In a stabilised camera mount, this bracket hangs the roll motor from the yaw motor. Datum is the point where the upright yaw axis meets the yaw motor's lower face.

The roll motor's mounting face is upright, 33.5 mm behind the datum, and looks backward; its axis lies 27 mm below the datum and points ahead. Both motors are 19 mm across, with a 4 mm hollow shaft and three M2 threads on a 12 mm circle. One thread of the yaw motor points ahead, and one of the roll motor points down.

Thin leads come down the yaw shaft. Some must enter the roll shaft from behind, and none may be pinched. A rubber sleeve, 4 mm outside and 3 mm inside, is glued into each hole that they pass, so that no edge chafes them. The camera sweeps a ball of 22 mm radius round the point on the yaw axis 27 mm below the datum.

Everything hung on the bracket weighs about 50 g, and a hard landing multiplies that by ten. It should be light and stiff. 2,000 are needed yearly.

Two motor faces at a right angle ask for an L. I cut it by laser from 2 mm 5052-H32, which takes a bend with a 3 mm inside radius, and anodise it. Milling it from solid would waste most of the block, and 2,000 a year don't need a press tool.

Each leg ends in a round seat of 19 mm, the size of the motor, with three 2.4 mm holes and a 4 mm bore in line with the hollow shaft. A strip 12 mm wide joins them, with 3 mm fillets where it meets the seats. The upper leg's underside lies 25 mm above the roll axis, so 3 mm remain between it and the camera's sweep for the leads.

The leads pass the rear leg through another 4 mm hole, 8.5 mm below the yaw motor's face, and come back in through the roll shaft. That hole starts only 1.5 mm from the bend, which would pull it out of round, so I drill it after bending. It is also the weakest section. A landing load of 5 N at 34.5 mm bends the remaining 8 mm width with 172 N·mm, or 32 MPa, which the alloy carries easily.

The part in CadQuery (millimetres):

```python
"""Yaw arm, drawn upside down: the origin is the brief's datum, x points backward and z down."""

import cadquery as cq

CLEAR_D = 2.4
GIMBAL_Y, GIMBAL_Z, GIMBAL_PLATE_Z, GIMBAL_SHEET, GIMBAL_BEND_R = 92, 32, 70, 2, 3  # the first three place the yaw axis, the roll axis and the yaw motor's top in the whole mount; only differences count here
GIMBAL_MOTOR_D, GIMBAL_MOTOR_H, GIMBAL_BOLT_R, GIMBAL_BORE, GIMBAL_ARM_W = 19, 11, 6, 4, 12
ROLL_FACE_Y = 58.5
YAW_FACE_Z = GIMBAL_PLATE_Z - GIMBAL_MOTOR_H
ARM_CABLE_HOLE = 8.5
YAW_ARM = (GIMBAL_Y - ROLL_FACE_Y, YAW_FACE_Z - GIMBAL_Z)


def motor_pad(length):
    """A round motor seat with its bolt holes, and a strip of that length along x."""
    strip = cq.Workplane("XY").center(length / 2, 0).rect(length, GIMBAL_ARM_W).extrude(GIMBAL_SHEET)
    return (
        cq.Workplane("XY")
        .circle(GIMBAL_MOTOR_D / 2)
        .extrude(GIMBAL_SHEET)
        .union(strip)
        .edges("|Z")
        .edges("<X")
        .fillet(3)
        .faces(">Z")
        .workplane(origin=(0, 0, 0))
        .hole(GIMBAL_BORE)
        .polarArray(GIMBAL_BOLT_R, 180, 360, 3)
        .hole(CLEAR_D)
    )


def gimbal_arm(out, up):
    """An L with a motor seat on each leg: the second leg's inner face lies at out, its seat at the height up."""
    outer = GIMBAL_BEND_R + GIMBAL_SHEET
    upright = cq.Plane(origin=(out, 0, up), xDir=(0, 0, -1), normal=(1, 0, 0))
    bend = (
        cq.Workplane("YZ", origin=(out - GIMBAL_BEND_R, 0, 0))
        .moveTo(0, GIMBAL_SHEET / 2)
        .rect(GIMBAL_ARM_W, GIMBAL_SHEET)
        .revolve(90, (0, outer, 0), (-1, outer, 0))
    )
    leg = cq.Workplane(obj=motor_pad(up - outer).val().moved(upright.location))
    cable_hole = (
        cq.Workplane(upright)
        .center(up - ARM_CABLE_HOLE, 0)
        .circle(GIMBAL_BORE / 2)
        .extrude(1.5 * GIMBAL_SHEET, both=True)
    )
    return motor_pad(out - GIMBAL_BEND_R).union(bend).union(leg).cut(cable_hole)


result = gimbal_arm(*YAW_ARM)
```
